This shaft takes power from a belt pulley to the universal joint that drives a broom's brush, at 2,000 rpm and up to 18 Nm. Distances run from the joint's centre. The joint's yoke has a 19.05 mm bore from 24 to 54 mm, with a 6 mm cross hole at 39 mm. Two 19.05 mm bearings with set screws are centred at 75 and 136 mm. The pulley's hub, 19.05 mm bore with a 4.76 mm keyway, lies from 175 to 217 mm, and its belt pulls sideways with about 500 N at 207 mm. Slush can reach the shaft. One goes into each of 1,500 machines a year.

Every neighbour has a 19.05 mm bore, so the shaft keeps one diameter from end to end, 191 mm long. The belt overhangs the rear bearing by 71 mm: 500 N gives 36 Nm there, or 52 MPa in bending. The 18 Nm adds only 13 MPa of shear.

C45 bright bar of 20 mm is sawn and ground to size, because bearings, yoke and pulley all slide on from the ends. Both ends have 1 mm chamfers to start them.

The yoke is held by a 6 mm cross pin, 13 mm from the shaft's end. The pulley gets a 32 mm keyseat inside its hub, which keeps the pressure on the key's side below 30 MPa. The shaft is blackened, so its surface needs oil in winter.

The part in CadQuery (millimetres):

```python
"""Driveshaft."""

import cadquery as cq

SHAFT = 19.05
KEY = 4.76
PIN = 6
BEAM = (411, 352)
YOKE_BORE = 24
YOKE_PIN = 39
RIM_W = 20
BRUSH_BELT_Y = 618

DRIVESHAFT = (YOKE_BORE + 2, BRUSH_BELT_Y + RIM_W / 2 - BEAM[0])
PULLEY_HUB = 42
PULLEY_KEY = 32

shaft = (
    cq.Workplane("XY", origin=(0, 0, DRIVESHAFT[0]))
    .circle(SHAFT / 2)
    .extrude(DRIVESHAFT[1] - DRIVESHAFT[0])
    .faces("<Z or >Z")
    .edges()
    .chamfer(1)
)

pin_hole = (
    cq.Workplane("YZ", origin=(0, 0, YOKE_PIN))
    .circle(PIN / 2)
    .extrude(SHAFT, both=True)
)

keyseat = (
    cq.Workplane("YZ", origin=((SHAFT - KEY) / 2, 0, DRIVESHAFT[1] - PULLEY_HUB / 2))
    .slot2D(PULLEY_KEY, KEY, 90)
    .extrude(KEY)
)

result = shaft.cut(pin_hole).cut(keyseat)
```
